Design the core of a cart's drive wheel, between a bolt-on tyre and the axle. Measure along the axle from the tyre's mid-plane.

The tyre is 50 wide on a steel band, bore 120 H7. At −25 to −22 mm the band has an inward flange, bore 96, with six 5.5 mm holes on a 108 mm circle for M5 × 12 screws. The axle is 25 mm, with an 8 × 7 × 40 key at the mid-plane standing 3 mm proud. An axle collar ends at −22 mm. A sealed bearing's inner ring starts at +30 mm, and nothing wider than 31 mm may touch it.

The wheel carries 1,040 N and up to 47 N m, the point where the tyre slips. The tyre gets replaced on site. 50 a year.

The hub fills the space between axle collar and bearing, −22 to +30 mm, so it needs no loose spacer. I turn it from cast iron bar, which suits a thick, compact part at 50 a year without a pattern.

The outside is 119.95 mm, so the tyre slides on and its flange seats on the hub's face. Six M5 threads, 11 mm deep, hold it. At 47 N m each screw sees 47 / 0.054 / 6 = 145 N.

The boss towards the bearing is 31 mm across to stay off the seal. The keyway reaches 15.8 mm from the axis, so it runs out through the boss's wall. The key drives in the thick body, where its flank pressure is 3,760 N / (32 × 3 mm) = 39 MPa.

Six 22 mm holes on a 76 mm circle take out about 0.8 kg. They lie between the tyre screws and leave 11 mm of iron outside and nearly 12 mm to the keyway.

CAD program (CadQuery, mm):

```python
"""Wheel hub."""

import cadquery as cq

WHEEL_WIDTH = 50
WHEEL_HUB_D = 120
WHEEL_SPACER_D = 31  # the hub's boss, at the abutment diameter of a sealed 6205; the keyway runs right out through its wall
TYRE_FLANGE, TYRE_CIRCLE = (96, 3), 108  # bore and thickness of the flange that the tyre is bolted on by
WHEEL_HOLES = (6, 76, 22)  # count, circle, size
AXLE_D = 25
CHEEK_X = 30
KEYS = {25: (8, 7, 4), 20: (6, 6, 3.5), 18: (6, 6, 3.5), 12: (4, 4, 2.5)}  # DIN 6885 by shaft: wide, high, depth in the shaft
PLAY = 0.05
PITCH = {3: 0.5, 4: 0.7, 5: 0.8, 6: 1, 8: 1.25, 10: 1.5, 12: 1.75}


def tap_drill(d):
    return round(d - PITCH[d] + 0.01, 1)


def tapped(d, depth):
    """Blind threads, drilled three pitches deeper."""
    drill, bottom = tap_drill(d), depth + 3 * PITCH[d]
    return turned([(0, 0), (d / 2, 0), (d / 2, depth), (drill / 2, depth), (drill / 2, bottom), (0, bottom + 0.3 * drill)])


def turned(profile):
    """Revolves a profile of (radius, z) about z."""
    return cq.Workplane("XZ").polyline(profile).close().revolve(360, (0, 0), (0, 1))


def keyway_top(d):
    """How far from the axis a hub's keyway reaches."""
    return d / 2 + KEYS[d][1] - KEYS[d][2] + 0.3


HUB_FACE = TYRE_FLANGE[1] - WHEEL_WIDTH / 2

count, circle, d = WHEEL_HOLES
half, seat = WHEEL_WIDTH / 2, (WHEEL_HUB_D - PLAY) / 2
bore, lead_in = AXLE_D / 2, 0.5

hub = turned([
    (bore + lead_in, HUB_FACE),
    (seat - 1, HUB_FACE),
    (seat, HUB_FACE + 1),
    (seat, half),
    (WHEEL_SPACER_D / 2, half),
    (WHEEL_SPACER_D / 2, CHEEK_X),
    (bore + lead_in, CHEEK_X),
    (bore, CHEEK_X - lead_in),
    (bore, HUB_FACE + lead_in),
])

keyway = cq.Workplane("XY", origin=(0, 0, HUB_FACE)).box(
    keyway_top(AXLE_D), KEYS[AXLE_D][0], CHEEK_X - HUB_FACE, centered=(False, True, False)
)
hub = hub.cut(keyway)

wheel_holes = (
    cq.Workplane("XY", origin=(0, 0, HUB_FACE))
    .polarArray(circle / 2, 30, 360, count)
    .circle(d / 2)
    .extrude(half - HUB_FACE)
)
hub = hub.cut(wheel_holes)

screw_hole = tapped(5, 11).val()
tyre_screws = (
    cq.Workplane("XY", origin=(0, 0, HUB_FACE))
    .polarArray(TYRE_CIRCLE / 2, 0, 360, 6)
    .eachpoint(lambda loc: screw_hole.moved(loc), True)
)
result = hub.cut(tyre_screws)
```
